Where a 14 mm round cable enters a housing, this part keeps rain from creeping in along the jacket. A charging cable uses it in two places, so 40,000 are needed a year.

Measured from the floor of the seat:
- The seat's bore is 22.1 mm at the floor and opens to at most 22.5 mm.
- The floor has a hole of 15 mm in one place and 17 mm in the other.
- A flat ring, about 17 mm inside and 21.7 mm outside, presses from the open side and stops 5.2 mm from the floor. In one place it turns as it comes.
- The jacket is TPU and smooth. The part is threaded along it by hand.
- It stays squeezed for years outdoors, from -25 to +40 °C. Another part takes the pull on the cable.

The pressing ring has a fixed stop, so the seal's free length sets the squeeze. I make it 6 mm long: 0.8 mm of squeeze, or 13%, swells it outward to the bore and inward to the jacket.

Outside it is 22 mm, so it drops into the 22.1 mm seat, and both ends are bevelled to start easily. The bore is 15 mm at each end and narrows to a 13.6 mm lip in the middle. The wide ends let it slide on the 14 mm jacket, and the lip touches all round before anything is tightened. It is symmetrical, so it can't be fitted the wrong way round.

EPDM stands weather and long compression. It is pressed in a mould whose two core pins meet at the lip, which lets the waisted bore release. Silicone grease at fitting keeps the turning ring from dragging the rubber round.

The part in OpenSCAD (millimetres):

```openscad
// Supply seal.

$fn = 96;

SUPPLY_D = 14;
SEAL_D = 22;
SEAL_L = 6;

// A solid of revolution about z, from [diameter, z] points.
module turned(points) {
    rotate_extrude()
        polygon([for (p = points) [p[0] / 2, p[1]]]);
}

d = SUPPLY_D;

turned([
    [d + 1, 0],
    [SEAL_D - 1, 0],
    [SEAL_D, 1],
    [SEAL_D, SEAL_L - 1],
    [SEAL_D - 1, SEAL_L],
    [d + 1, SEAL_L],
    [d - 0.4, SEAL_L / 2]
]);
```
